- Two per cleaner, so 80,000 a year: each passes a toothed belt's pull to a wheel's hub.
- Datum: the hub's free end; sizes run toward the wheel.
- Hub: 23.74 mm across near the end, 24.1 mm at a shoulder 13.4 mm along. It has three keys, 1.2 mm high and up to 1.4 mm thick, from 1 to 13.4 mm.
- Belt: T5, 5 mm wide, at 1 to 1 with a 27-tooth driver. It runs at 0.25 to 5.25 mm on the rear wheel and at 6.95 to 11.95 mm on the front one. The same piece must serve both.
- A fixed 49 mm disc stands 0.4 mm beyond the hub's free end and guides the belt there.
- Worst load: 2.2 N m with the wheel jammed, 102 N in the belt.
- Flooded with chlorinated water, no lubricant.

One pulley serves both belt lanes if its teeth are 12.2 mm long. A flange of 49 × 1.2 mm closes the wheel's end; the fixed disc guards the other, so the teeth can run out freely there and the mould parts at the flange.

The 27 teeth measure 42.2 mm over their tips. Only the first 4.5 mm have draft, less than 0.05 mm on the radius, so the belt's pitch stays true.

The bore follows the hub's taper with 0.04 mm of squeeze a side. The three keyways carry the torque: 2.2 N m at 12.6 mm is 175 N on about 45 mm² of key flank, or 3.9 MPa, which is easy for acetal. A ring-shaped recess between hub and rim leaves about 1.7 mm under the tooth gaps, so that thick plastic does not sink and distort them.

The model, in FreeCAD:

```python
"""Wheel pulley."""

import math
import FreeCAD as App
import Part
from FreeCAD import Vector

LEAST_DRAFT = 0.75
DOUBLE_HUB_D = 24
HUB_RIB = 1.5
BELT_PITCH = 5
PULLEY_TEETH = 27
PULLEY_D = 42.2
PULLEY_W = 12.2
PULLEY_FLANGE_D = 49
PULLEY_FLANGE_T = 1.2
PULLEY_LEAD = 4.5  # only this free end of the teeth has draft, and it stays within 0.1 of the standard's diameter
PULLEY_CORNER_R = 0.8
PULLEY_R = PULLEY_TEETH * BELT_PITCH / (2 * math.pi)


def tan(degrees):
    return math.tan(math.radians(degrees))


def polar(r, degrees):
    return r * math.cos(math.radians(degrees)), r * math.sin(math.radians(degrees))


def outline(points, z):
    """A closed wire through (x, y) corners at the height z."""
    corners = [Vector(x, y, z) for x, y in points]
    return Part.makePolygon(corners + corners[:1])


def rectangle(x0, x1, y0, y1):
    return [(x0, y0), (x1, y0), (x1, y1), (x0, y1)]


def cone(r0, r1, z0, z1):
    """A cone on the z axis, from radius r0 at z0 to radius r1 at z1."""
    return Part.makeCone(r0, r1, z1 - z0, Vector(0, 0, z0))


PULLEY_L = PULLEY_W + PULLEY_FLANGE_T
HUB_KEYS, KEY_H = 3, 1.2


def toothed(grow=0):
    """The outline of a T5 pulley; one of its teeth lies on the y axis."""
    tip, root = PULLEY_D / 2 + grow, PULLEY_D / 2 - 1.4 + grow
    corners = []
    for k in range(PULLEY_TEETH):
        middle = 90 + (k + 0.5) * 360 / PULLEY_TEETH
        for r, across in ((tip, -1.5 + grow), (root, -0.95 + grow), (root, 0.95 - grow), (tip, 1.5 - grow)):
            corners.append(polar(r, middle + math.degrees(across / PULLEY_R)))
    return corners


def pulley(hub_d):
    """A toothed rim on a flange, round a hub."""
    rim, floor = PULLEY_D / 2 - 3.2, PULLEY_W - 0.4
    sections = [outline(toothed(grow), z) for z, grow in ((0, -PULLEY_LEAD * tan(0.6)), (PULLEY_LEAD, 0), (PULLEY_W, 0))]
    teeth = Part.makeLoft(sections, True, True)
    flange = cone(PULLEY_FLANGE_D / 2, PULLEY_FLANGE_D / 2 - 0.05, PULLEY_W, PULLEY_L)
    pocket = cone(rim + 0.1, rim - 0.15, -1, floor).cut(cone(hub_d / 2, hub_d / 2 + 0.25, -1, floor))
    pocket = pocket.makeFillet(PULLEY_CORNER_R, [e for e in pocket.Edges if e.CenterOfMass.z > floor - 0.01])
    return teeth.fuse(flange).removeSplitter().cut(pocket)


r = DOUBLE_HUB_D / 2
wheel = pulley(DOUBLE_HUB_D + 5.4)
wheel = wheel.cut(cone(r - 0.19, r + 0.01, -1, PULLEY_L - 0.5))
wheel = wheel.cut(cone(r + 0.01, r + 0.5, PULLEY_L - 0.5, PULLEY_L))

key_end = 0.9
inset = (PULLEY_L - key_end) * tan(LEAST_DRAFT)
x0, x1, y1 = r - 1, r + KEY_H + 0.15, HUB_RIB / 2 + 0.05
key = Part.makeLoft([
    outline(rectangle(x0 + inset, x1 - inset, -y1 + inset, y1 - inset), key_end),
    outline(rectangle(x0, x1, -y1, y1), PULLEY_L),
], True, True)
for k in range(HUB_KEYS):
    wheel = wheel.cut(key.rotated(Vector(0, 0, 0), Vector(0, 0, 1), k * 360 / HUB_KEYS))

result = wheel.removeSplitter()
Part.show(result)
```
